Mount a 0.9 kg touchscreen on a sloping 2 mm steel panel so that it can be replaced from the front, without opening the door that carries the panel.

All positions are from the screen's centre. The screen's face part is 218 × 170 mm. Its body behind that is 192 × 144 mm and 42 mm deep. It has M4 threads in its back, 6.5 mm deep, at (±103, ±50), so its screws can only come from behind.

The panel has an opening of 220 × 150 mm, and M3 nuts fixed in it at (±117, ±60). Beside the screen, a gauge begins 125 mm from the centre; the flat panel ends 92 mm above and 104 mm below it. Fingers press the screen all day, and the vehicle shakes over floor joints. One each, 100 a year.

The screen's screws come from behind, but the unit must come out forwards. So the screen is first screwed to a plate, and the plate is then screwed to the panel from the front.

The plate is 248 × 180 mm: 1 mm clear of the gauge and 2 mm below the panel's upper end. It covers the opening with at least 14 mm of lap all round. The M4 heads fit inside the opening.

I laser cut it from 3 mm DC01. That leaves 1.35 mm of straight hole below the M3 countersinks, and an M4 × 8 screw then enters the screen by 5 of its 6.5 mm. The countersunk heads lie flush and 4.6 mm outside the screen's edge, so a key reaches them.

The body passes through a window of 193 × 145 mm, with 0.5 mm clear on each side. White paint matches the panel.

CAD program (CadQuery, mm):

```python
"""Screen plate."""

import cadquery as cq

SCREEN_BODY, SCREEN_FIX = (192, 144, 42), (206, 100)
SCREEN_PLATE, SCREEN_PLATE_FIX = (248, 180, 3), (234, 120)
CLEAR = {3: 3.4, 4: 4.5, 5: 5.5, 6: 6.6, 8: 9}
SINK = {3: 6.7, 5: 11.2, 6: 13.4, 8: 17.9}


def make_screen_plate():
    window = (
        cq.Workplane("XY")
        .rect(SCREEN_BODY[0] + 1, SCREEN_BODY[1] + 1)
        .extrude(SCREEN_PLATE[2])
        .edges("|Z")
        .fillet(2)
    )
    return (
        cq.Workplane("XY")
        .rect(*SCREEN_PLATE[:2])
        .extrude(SCREEN_PLATE[2])
        .edges("|Z")
        .fillet(6)
        .cut(window)
        .faces(">Z")
        .workplane(origin=(0, 0, SCREEN_PLATE[2]))
        .rarray(*SCREEN_FIX, 2, 2)
        .hole(CLEAR[4])
        .faces(">Z")
        .workplane(origin=(0, 0, SCREEN_PLATE[2]))
        .rarray(*SCREEN_PLATE_FIX, 2, 2)
        .cskHole(CLEAR[3], SINK[3], 90)
    )


result = make_screen_plate()
```
